A measuring machine's vertical ram is carried by compressed air, and this rod holds the still piston while the ram slides along it; it must also bring the air down into the chamber above the piston. Take the piston's top face as zero. The piston has an M8 thread going 17 mm down, and the hanger above has its lower face at 760, with an M8 thread 13 deep and the air supply behind it. A bush and a PTFE seal for an 8 mm rod travel with the ram between 28 and 710, so at its shortest the chamber is only 28 high; a clamp collar grips the rod at 718 to 727. At 500 mm/s it takes in 132 cm³/s. Pull reaches 158 N at 6 bar, push only a few newtons of friction. The seal runs dry. One is fitted to each of 400 machines a year.

The rod is pushed by no more than a few newtons, so buckling doesn't matter, and a tube can be both hanger and air pipe. It is cut from 304 stainless tube, 8 mm outside with a 2 mm wall, which stays free of rust under a dry seal. The tube is ordered ground to 8 f7 and Ra 0.4 or finer: as drawn it may be 0.1 mm over size, too thick for the bush, and rough enough to wear the seal.

The weakest section is the M8 thread's root over the 4 mm bore, about 20 mm². At 158 N it sees 8 MPa, so the bore could be chosen for air: 132 cm³/s flows through it at 10.5 m/s.

The air leaves through a 3 mm hole drilled across both walls. Its two mouths add up to 14 mm², a little more than the bore's 12.6, so they don't throttle it. The hole lies 8 mm above the piston, where the bush, which stops at 28, never covers it.

The length is 788: 16 in the piston, 760 between the faces and 12 in the hanger.

The part in CadQuery (millimetres):

```python
"""Piston rod. A tube: the air comes down inside it, and out above the piston.

z = 0 is the rod's lower end, 16 below the piston's top face; ROD_Z gives the heights of both ends in the whole machine.
"""

import cadquery as cq

ROD_D = 8
ROD_WALL = 2
ROD_Z = (1924, 2712)
ROD_THREADS = (16, 12)
ROD_L, ROD_VENT = ROD_Z[1] - ROD_Z[0], (3, ROD_THREADS[0] + 8)

rod = cq.Workplane("XY").circle(ROD_D / 2).circle(ROD_D / 2 - ROD_WALL).extrude(ROD_L)
vent = (
    cq.Workplane("YZ", origin=(0, 0, ROD_VENT[1]))
    .circle(ROD_VENT[0] / 2)
    .extrude(ROD_D, both=True)
)

result = rod.cut(vent)
```
